- Lets water and dirt rise into a pool robot's filter basket, and keeps the dirt there when the pump stops.
- It lies on top of an inlet duct. Datum: the duct's flat top; x across the robot, y to the rear, from the pump axis.
- Opening: x -46 to 69, y -82 to -64, corners R4.
- The flat top reaches from x = -63.8 to 71.8 and from y = -84.8 to -61.2.
- Two pegs, 4 mm across and 4 mm high, at x = -57, y = -79 and -67. Each takes a push-on washer 11.5 mm across.
- Beside it, the pump's wall stands at y = -52.6. There is room above to open by 35 degrees.
- Flow: 16 m³/h. When lifted, some 70 mm of water presses it shut.
- 40,000 pieces a year, in chlorinated water.

Any pressure lost here is taken from the suction at the pool floor, so the flap must open almost by itself. It is hinged at one short end, which leaves about 120 mm of free length. With 1.5 mm rubber of 5 MPa modulus, bending it to 35 degrees takes about 4 Pa, and lifting its weight in water about as much again.

The outline is 137 x 25 mm with R5 corners, a little larger than the duct's top. The flap therefore rests on the full 2.8 mm land along the sides and at the free end. When the robot is lifted, 0.7 kPa spans only 18 mm across the opening, and the rubber stays on its land.

It is die cut from EPDM sheet, which stands chlorine. Two 3.6 mm holes grip the 4 mm pegs; having two keeps the long flap in line with the opening.

The model, in OpenSCAD:

```openscad
// Check flap.

$fn = 96;

SLOT_FRONT = -85;
SLOT_REAR = -61;
THROAT_X = [-62, 70];
FLAP_T = 1.5;
FLAP_HOLE = 3.6;
FLAP_PEGS = [[-57, -79], [-57, -67]];

eps = 0.01;

module rect(x0, x1, y0, y1, r = 0) {
    offset(r = r)
        offset(delta = -r)
            translate([x0, y0])
                square([x1 - x0, y1 - y0]);
}

module check_flap() {
    rect(THROAT_X[0] - 2, THROAT_X[1] + 3, SLOT_FRONT - 0.5, SLOT_REAR + 0.5, 5);
}

module flap() {
    difference() {
        linear_extrude(height = FLAP_T)
            check_flap();
        for (p = FLAP_PEGS)
            translate([p[0], p[1], -eps])
                cylinder(d = FLAP_HOLE, h = FLAP_T + 2 * eps);
    }
}

flap();
```
